The see-through doors of a machine hood need top and bottom cross members, 96 a year. A door is 440 mm wide over its two uprights, which are 30 mm square with a 6.2 mm groove in each face.

The pane is 6 mm thick, weighs about 2 kg, and has tongues 7.65 mm deep on all four edges. It stands on the lower member. Corner connectors for a 6 mm groove join the frame from inside; each leg takes 26 mm of groove. The strike of the door's coded safety switch, whose magnetic catch pulls 15 N, is clamped to the inner face of one member, at a place the fitter adjusts. Door frames must come apart again when a pane is scratched. Faces should be flush with the uprights.

Everything that meets this member wants a groove: pane, connectors and strike. A 30 mm square aluminium profile with a T-slot in all four faces serves them all, and the only work is sawing it to 440 - 2 x 30 = 380 mm and tapping one end.

The slot is 6.2 mm wide at the mouth and 8.25 mm deep, so the pane's 7.65 mm tongue has 0.6 mm of play for heat and sawing errors. The connectors clamp in the same slot, but their screws face the pane, whose edge stands only 0.3 mm off the lower member and 1.5 mm off the upper one. They can be tightened at the first upright, before the pane slides in; at the second no key would reach them, to close the frame or to free the pane. The slot in the inner face lets the strike slide to where the catch closes well.

Strength isn't in question: a 2 kg pane puts about 1 N m on a 380 mm span. The end at the second upright has its 6.75 mm core tapped M8, 24 mm deep, for an M8x40 cap screw through that upright in place of the connector. The upright's designer is asked for a 9 mm hole 15 mm from each end, counterbored 14.5 mm wide and 8.25 mm deep from its outer side to sink the head; 40 - (30 - 8.25) = 18.25 mm of the screw then sits in the thread. With both screws out, the upright comes off and the pane slides out. The same length serves top and bottom.

The part in FreeCAD (millimetres):

```python
"""Hood door rail."""

import FreeCAD as App
import Part
from FreeCAD import Vector

Z = Vector(0, 0, 1)
PITCH = {3: 0.5, 4: 0.7, 5: 0.8, 6: 1, 8: 1.25, 10: 1.5, 12: 1.75, 16: 2, 20: 2.5}  # ISO 261 coarse
PROFILE = 30
SLOT = 6.2
HOOD_DOOR = (440, 830)


def slot_section(size):
    """The outline of a square profile with a T-slot in each face."""
    half, mouth = size / 2, SLOT / 2
    wide, floor = half * 0.5, half * 0.45
    side = [(half, -half), (half, -mouth), (half - 2.2, -mouth), (half - 2.2, -wide), (floor + wide - mouth, -wide), (floor, -mouth)]
    side += [(x, -y) for x, y in reversed(side[1:])]
    return [App.Rotation(Z, angle).multVec(Vector(x, y, 0)) for angle in (0, 90, 180, 270) for x, y in side]


length = HOOD_DOOR[0] - 2 * PROFILE
size = PROFILE

points = slot_section(size)
rail = Part.Face(Part.makePolygon(points + [points[0]])).extrude(Vector(0, 0, length))
rail = rail.cut(Part.makeCylinder((8 - PITCH[8]) / 2, length))
rail = rail.cut(Part.makeCylinder(8 / 2, 24, Vector(0, 0, length - 24)))  # M8, for the screw through the second upright

result = rail
Part.show(result)
```
